Where a robot's mast changes from its fixed lower tube to a sliding upper one, a solid bar is bolted to the front of the lower tube. This part sits between them and keeps the bar square. The lower tube is 38.1 mm wide; the bar is 31 mm square with 3 mm corner radii. Two M8 bolts, 45 mm apart in height, pass through the tube and this part into the bar. Sleeves inside the tube keep them from crushing it at 20 N m. The upper tube has a 3 mm wall, slides over the bar, and must have its rear face level with the lower tube's front face. A plastic collar under the upper tube rests 24 mm above the top bolt. A 100 N push may act 480 mm above that bolt. Outdoor use, 100 pieces yearly.

The bar must stand exactly one tube wall in front of the lower mast, so the thickness is settled: 3 mm sheet. The bar then lies against the rear wall of the upper tube, and the tube faces line up.

I bend the sheet into a channel round the bar. Its cheeks are 31.7 mm apart, 0.35 mm clear on each side, and cover 29 of the bar's 31 mm. The 3 mm inside bends match the bar's corners. Outside it measures 37.7 mm, so it stays within the width of the lower tube.

The channel is 94 mm long. Its top edge is 24 mm above the upper bolt and carries the collar. The push makes about 50 N m at the bolts, which adds some 1.1 kN of tension over their 45 mm spacing; the sheet between is only squeezed. If the push comes from the side, friction must hold the same 1.1 kN at each bolt. Tightened to 20 N m, each clamps with about 12.5 kN, which holds 1.9 kN at a friction of 0.15. Laser-cut and bent 5052 aluminium with powder coat is therefore enough. Both holes are 9 mm. The cheeks fit the bar, not the lower tube, so before the bolts are tight the bar can lean sideways by 1.3°, or 11 mm at the height of the push. It must be set in line with the lower tube as they are tightened: a level held to the side of each must read the same.

CAD program (CadQuery, mm):

```python
"""Splice. Keeps the spigot (the bar) square to the lower mast and one wall clear of it.

z = 0 is the channel's foot, 70 mm below the top bolt; y = 0 is the lower tube's front face, with the bar toward -y.
SPLICE_FOOT, SPLICE_TOP and SPLICE_BOLTS are heights above the ground.
"""

import cadquery as cq

SPIGOT = 31
SHEET = 3
CLEAR = {3: 3.4, 3.5: 4.2, 4: 4.5, 5: 5.5, 6: 6.6, 8: 9}  # ISO 273 clearance holes
PLAY = 0.35  # a side, where a bent or printed piece straddles a coated section
SPLICE_FOOT = 1010
SPLICE_TOP = 1104
SPLICE_BOLTS = (1035, 1080)

inner, length = SPIGOT / 2 + PLAY, SPLICE_TOP - SPLICE_FOOT
outer, height = inner + SHEET, 32

# The bent sheet, seen from above
splice = (
    cq.Workplane("XY")
    .moveTo(-outer, -height)
    .vLineTo(-2 * SHEET)
    .tangentArcPoint((2 * SHEET, 2 * SHEET))
    .hLineTo(outer - 2 * SHEET)
    .tangentArcPoint((2 * SHEET, -2 * SHEET))
    .vLineTo(-height)
    .hLineTo(inner)
    .vLineTo(-2 * SHEET)
    .tangentArcPoint((-SHEET, SHEET))
    .hLineTo(-inner + SHEET)
    .tangentArcPoint((-SHEET, -SHEET))
    .vLineTo(-height)
    .close()
    .extrude(length)
)

# The free corners of the flanges
splice = splice.faces("<Y").edges("|X").fillet(3)

# The bolt holes through the web
bolts = (
    cq.Workplane("XZ")
    .pushPoints([(0, z - SPLICE_FOOT) for z in SPLICE_BOLTS])
    .circle(CLEAR[8] / 2)
    .extrude(2 * SHEET, both=True)
)

result = splice.cut(bolts)
```
